A stabilised camera hangs on three small motors, and this bracket links the roll motor behind the camera to the pitch motor at its left, seen from in front. Datum is the point where the axes meet. The roll motor's face is upright, 63 mm behind; the pitch motor's face is 49 mm to the left and looks left. Each has two M3 threads, 5 mm deep and 8 mm either side of its axis, level with the datum.

The camera pitches from 110° down to 60° up, and its rear corners swing on a 54 mm radius. The bracket rolls 45° each way under an arm 16 mm wide, centred over the roll axis. The arm's underside is 64 mm above the axis over the camera; from 22 mm behind the datum it slopes down, and at the roll motor's face it is only 35 mm above the axis. Camera and pitch motor weigh 0.3 kg and see 3 g in a landing. The picture suffers from any flexing. It is out in the rain, and we build 100 drones a year.

An L-shaped bracket, open to the front and right, is the simplest way round the camera. The load is only about 9 N in a landing, so stiffness sets the section, not strength.

Both legs are 4 mm thick and 24 mm high. An M3 × 8 screw through 4 mm then has 4 mm of grip and doesn't reach the bottom of the motor's 5 mm thread. The rear leg's inner face is at 59 mm, 5 mm clear of the swinging camera. Rolled by 45°, the left leg is still 26 mm to the side of the axis, so it stays beside the arm. What comes under the arm is the rear leg, which rises there to 25 mm above the axis, 10 mm below the arm.

The bending is greatest at the corner, so it has a large curve: 18 mm inside and 22 mm outside, which keeps the thickness even. The camera's weight, 3 N at 50 to 60 mm from each leg, also twists both legs, by about 0.04° each; that is most of the flexing. The shape is one flat outline, so it is milled on its side from 6061-T6, without a bend that could spring. A jig keeps the screw holes on the axes, and black anodising protects it.

The part in build123d (millimetres):

```python
"""Roll yoke."""

from build123d import *

LEFT = (-1, 0, 0)
FORE = (0, -1, 0)
UNDER = (Align.CENTER, Align.CENTER, Align.MAX)
BOTH = (-1, 1)
CLEAR = {3: 3.4, 4: 4.5, 5: 5.5, 6: 6.6}
ROLL_MOTOR = (30, 10, 30, 8)
GIMBAL_SCREW = 8
LINK_WALL = 4
YOKE_H = 24
ROLL_BACK = 81
PITCH_FACE = -49
ROLL_FRONT = ROLL_BACK - ROLL_MOTOR[1] - ROLL_MOTOR[3]


def facing(point, way):
    """A place on a face, its +Z looking out of the material."""
    return Plane(point, z_dir=way).location


def drill(places, d, depth):
    with Locations(*places):
        Cylinder(d / 2, depth, align=UNDER, mode=Mode.SUBTRACT)


def outline(points, plane=Plane.XY):
    """A face within corners (x, y) or (x, y, radius)."""
    with BuildSketch() as sketch:
        Polygon(*[p[:2] for p in points], align=None)
        for p in points:
            if len(p) > 2:
                fillet(sketch.vertices().sort_by_distance((p[0], p[1], 0))[0], p[2])
    face = sketch.sketch.face()
    return plane * (face if face.normal_at().Z > 0 else -face)


YOKE_SCREWS = [facing((s * GIMBAL_SCREW, ROLL_FRONT - LINK_WALL, 0), FORE) for s in BOTH] + [facing((PITCH_FACE - LINK_WALL, s * GIMBAL_SCREW, 0), LEFT) for s in BOTH]

t = LINK_WALL
with BuildPart() as yoke:
    extrude(outline([(13, ROLL_FRONT), (13, ROLL_FRONT - t), (PITCH_FACE, ROLL_FRONT - t, 18), (PITCH_FACE, -13), (PITCH_FACE - t, -13), (PITCH_FACE - t, ROLL_FRONT, 18 + t)]), YOKE_H / 2, both=True)
    drill(YOKE_SCREWS, CLEAR[3], t)

result = yoke.part
```
